One of the two hollow trunnions on which a small camera pod tilts needs an end piece that keeps its ball bearing on; 200 a year. From the trunnion's end face (z = 0, outward), the bearing's 25 mm bore and 27.2 mm inner ring end flush with the face, and its outer ring stands still. The trunnion has a 9.5 mm bore that widens to 11 mm for the last 1.7 mm, and three 2.2 mm holes on a 7.4 mm radius lead through to M2 threads in the pod. Wires pass through the bore and turn aside before a cover at z 4.8. A slit nylon liner for the 9.5 mm bore, pushed in once the end piece is on, keeps them off the metal; its 12 mm flange, 0.6 thick, lies on the end piece's outer face. The pod weighs on it with up to 15 N when the camera is rolled on its side, and it swings 90 degrees each way in dry gas.

The wires and the liner's flange need most of the 4.8 mm under the cover, so the cap is a washer only 2 thick. Its diameter of 27 mm covers the bearing's inner ring and stops short of the outer one, which does not turn with it.

I turn it from 303 stainless and passivate it. At this thickness steel gives the small countersinks firm edges, and 15 N is no load for it.

A 10.97 mm spigot, 1.5 long, enters the trunnion's recess and centres the cap, so its 9.5 mm bore continues the trunnion's without a step that could catch the liner. The three M2 screws are countersunk to keep the outer face flat. They pass through the trunnion into the pod, so one set of screws holds cap, bearing and trunnion together.

CAD program (build123d, mm):

```python
"""Trunnion cap."""

from math import cos, radians, sin
from build123d import *

UP = (0, 0, 1)
CLEAR = {2: 2.2, 2.5: 2.7, 3: 3.4, 4: 4.5, 5: 5.5, 6: 6.6, 8: 8.5}
SUNK_HEAD = 2.24  # ISO 10642: head over thread diameter
TRUNNION_HOLES = [tuple(7.4 * f(radians(a)) for f in (cos, sin)) for a in (90, 210, 330)]
TRUNNION_BORE = 9.5
TRUNNION_PILOT = 11
CAP_PILOT_L = 1.5
CAP_PILOT = [(TRUNNION_BORE, -CAP_PILOT_L), (TRUNNION_PILOT - 0.03, -CAP_PILOT_L, 0.3), (TRUNNION_PILOT - 0.03, 0)]
TRUNNION_CAP = [*CAP_PILOT, (27, 0, 0.3), (27, 2, 0.3), (TRUNNION_BORE, 2, 0.3)]


def chamfered(section):
    """The half section as (radius, z) points, its chamfers cut."""
    points, out = [Vector(c[0] / 2, c[1]) for c in section], []
    for k, (p, corner) in enumerate(zip(points, section)):
        ends = [p + (points[j % len(points)] - p).normalized() * corner[2] for j in (k - 1, k + 1)] if len(corner) > 2 else [p]
        out += [(round(q.X, 4), round(q.Y, 4)) for q in ends]
    return out


def revolved(section):
    return Solid.revolve(Face(Wire.make_polygon([(r, 0, z) for r, z in chamfered(section)])), 360, Axis.Z)


def at(point, way=UP, x=None):
    return Plane(origin=point, z_dir=way, x_dir=x).location


def bores(points, way, section):
    """Cuts a turned section at each point; way looks out of the face."""
    tool = revolved([(0, section[0][1]), *section] + ([(0, section[-1][1])] if section[-1][0] else []))
    add([at(p, way) * tool for p in points], mode=Mode.SUBTRACT)


def countersunk(points, way, d, deep):
    bores(points, way, [(d * SUNK_HEAD, 0), (CLEAR[d], (CLEAR[d] - d * SUNK_HEAD) / 2), (CLEAR[d], -deep)])


with BuildPart() as cap:
    add(revolved(TRUNNION_CAP))
    countersunk([(x, y, 2) for x, y in TRUNNION_HOLES], UP, 2, 2)

result = cap.part
```
